The blade of our pipe shear needs a pivot. The blade is 2.8 mm thick and has an 8 mm bore; it sits in a 3.0 mm slot between two aluminium cheeks, also bored 8 mm. Outside, each cheek has a flat round seat of 15.4 mm diameter, and the seats are 19.4 mm apart.

The pivot carries up to 4.1 kN across its axis at the hardest squeeze. The fitter at final assembly has to be able to set the blade's side play by feel, and that setting must last. Users will take the pivot out to change blades, with a screwdriver and a spanner. The tool gets wet. Quantity: 50,000 a year.

Setting the play by feel means the cheeks must be drawn together a little, so this is a shoulder bolt with a lock nut and washer. The shank is 18.8 mm long, 0.6 mm less than the distance between the seats. The washer therefore bears on the cheek, not on the shoulder, and the nut controls the slot.

The shank is 7.92 mm in diameter and plain through the blade and the cheeks, but for the last 0.6 mm of the far one. Shear is 4,100 / (2 × 49.3) = 42 MPa, which class 8.8 steel takes easily.

The thread is M6 by 10.5 mm, enough to pass through a 1.6 mm washer and a lock nut. A domed head of 15 mm fills the seat and spreads the clamping over the aluminium; its cross recess takes the screwdriver.

Heading and thread rolling suit this stepped shape, and nickel plating handles the wet.

The model, in FreeCAD:

```python
"""Blade bolt."""

import math

import FreeCAD as App
import Part
from FreeCAD import Vector

BOLT_BORE = 8
PLAY = 0.08
BOLT_SEAT_Z = 9.7
BLADE_BOLT = (15, 3.6, 7, BOLT_BORE, 2 * BOLT_SEAT_Z - 0.6, 6, 10.5)  # short of the far seat: its lock nut sets the blade's play
RECESS_DEPTH = 2


def cross(span):
    """Outline of a cross recess."""
    arm = [(span / 5, -span / 10), (span / 2, -span / 12), (span / 2, span / 12), (span / 5, span / 10)]
    turns = [(1, 0), (0, 1), (-1, 0), (0, -1)]
    return [(x * c - y * s, x * s + y * c) for c, s in turns for x, y in arm]


def screw_body(head_d, head_h, bore, length, thread_d, thread):
    """Turned body, with the head's underside at 0. The washer covers the thread's run-out."""
    r, shank, tip = (bore - PLAY) / 2, -length, -length - thread
    rise = head_h - head_h / 3
    dome_r = ((head_d / 2) ** 2 + rise**2) / (2 * rise)
    half = math.asin(head_d / 2 / dome_r) / 2
    points = [Vector(x, 0, z) for x, z in [
        (0, tip), (thread_d / 2 - 0.5, tip), (thread_d / 2, tip + 0.5), (thread_d / 2, shank), (r, shank),
        (r, 0), (head_d / 2, 0), (head_d / 2, head_h / 3)]]
    top = Vector(0, 0, head_h)
    dome = Part.Arc(
        points[-1],
        Vector(dome_r * math.sin(half), 0, head_h - dome_r * (1 - math.cos(half))),
        top,
    ).toShape()
    profile = Part.Wire(Part.makePolygon(points).Edges + [dome, Part.makeLine(top, points[0])])
    return Part.Face(profile).revolve(Vector(0, 0, 0), Vector(0, 0, 1), 360)


def shoulder_screw(head_d, head_h, span, *shank):
    point = Part.makeCone(0, span * 0.6, 2 * head_h)
    # flat floors in the recess's wings
    outline = [Vector(x, y, head_h - RECESS_DEPTH) for x, y in cross(span)]
    wings = Part.Face(Part.makePolygon(outline + outline[:1])).extrude(Vector(0, 0, RECESS_DEPTH))
    return screw_body(head_d, head_h, *shank).cut(point).cut(wings)


result = shoulder_screw(*BLADE_BOLT)
Part.show(result)
```
